The front of a robot's top cover has to be held down to the plate below it, and comes off again for service. This part bridges the gap at two places.
- Above: the cover's flat ABS underside, 35.85 mm over the plate's top face. The part stays with the cover.
- Below: an aluminium plate, 3.04 thick, with a 5 mm hole on the part's axis. An M4 × 10 screw comes up through it.
- Load: a pull of 150 N along the axis, when somebody heaves at the cover.
- Life: the screw is undone at every service of the electronics.
- Indoors, 10 to 35 °C; 500 a year.

A plain post is enough, and 500 a year don't justify a mould. It is sawn from 20 mm ABS rod to 35.85 mm, so it fills the gap and the screw doesn't bend the cover.

ABS bonds well to the ABS cover. The 20 mm end gives 314 mm² of bond, which the 150 N loads with 0.5 MPa.

A screw cut straight into plastic would wear its thread with repeated service. The foot is therefore drilled 5 mm wide and 10 deep for a heat-set M4 insert 8 long. The screw reaches 7 mm into it, and the hole leaves room beyond for displaced plastic.

CAD program (build123d, mm):

```python
"""Saddle boss."""

from build123d import *

UP = (0, 0, 1)
DOWN = (0, 0, -1)
BACK = (0, 1, 0)
ON_BASE = (Align.CENTER, Align.CENTER, Align.MIN)
GAUGE_11 = 3.04
INSERT_D = 5
PLATE_Z = 36
PLATE_T = 4.76
PLATE_TOP = PLATE_Z + PLATE_T
COLUMN_L = 202
DECK_Z = PLATE_TOP + COLUMN_L
DECK_T = 6.35
DECK_TOP = DECK_Z + DECK_T
POST_L = 753
ROOF_Z = DECK_TOP + POST_L
ROOF_TOP = ROOF_Z + GAUGE_11
BOSS_D = 20
TOP_Z = 1100
TOP_WALL = 3
SADDLE_Z = 1044


def at(point, z=UP, x=None):
    """A place whose z axis points along z."""
    return Plane(point, x_dir=x or ((1, 0, 0) if abs(Vector(z).normalized().X) < 0.9 else BACK), z_dir=z).location


def turned(profile):
    """A round body from its half section (radius, z)."""
    with BuildPart(mode=Mode.PRIVATE) as body:
        with BuildSketch(Plane.XZ):
            Polygon(*profile, align=None)
        revolve(axis=Axis.Z)
    return body.part


def drilled(d, depth):
    """A blind hole down from z = 0, with the drill's point."""
    return turned([(0, 0), (0, -depth - 0.3 * d), (d / 2, -depth), (d / 2, 0)])


INSERT_DEEP = 10
TOP_BOSS_L, SADDLE_BOSS_L = (z - TOP_WALL - ROOF_TOP for z in (TOP_Z, SADDLE_Z))
length = SADDLE_BOSS_L

with BuildPart() as boss:
    Cylinder(BOSS_D / 2, length, align=ON_BASE)
    add(at((0, 0, 0), DOWN) * drilled(INSERT_D, INSERT_DEEP), mode=Mode.SUBTRACT)

result = boss.part
```
